A desk stand for a robotic hand rests on a round steel foot, 150 mm in diameter, with a flat underside and one countersunk screw sunk 0.3 mm below the face at its centre. Design what goes between foot and desk.

It must stop the stand sliding and marking the desk, and it must not rock on a slightly uneven top. The stand tips about the outermost line of contact, so that line has to lie at least 73 mm from the centre. Nothing may show beyond the foot's edge. Stand and hand weigh 2.25 kg, and the hand may hold another 5 kg. Dry indoor use. We need 80 a year.

Contact belongs at the rim, both for the tipping line and against rocking, so this is a ring and not a full disc. Its outside is 149 mm: the stand tips at 74.5 mm from the centre, and 0.5 mm all round stays hidden under the foot and allows for gluing slightly off centre.

The bore is 130 mm, which leaves a band 9.5 mm wide to glue. Its area is about 4,160 mm², so 71 N presses with only 0.02 MPa and the rubber hardly sinks. The open middle also keeps clear of the screw.

Rubber sheet 1 mm thick gives the grip and lifts the steel off the desk. It has to be a non-staining grade, as ordinary black rubber can discolour a lacquered top where it stands for months. A laser cuts it without a die, which suits 80 a year. The hole is cut first, while the sheet still holds the ring in place.

CAD program (CadQuery, mm):

```python
"""Sole."""

import cadquery as cq

FOOT_D = 150
SOLE_BORE, SOLE_D, SOLE_T = 130, FOOT_D - 1, 1  # a rubber ring under the foot's rim

result = cq.Workplane("XY").circle(SOLE_D / 2).circle(SOLE_BORE / 2).extrude(SOLE_T)
```
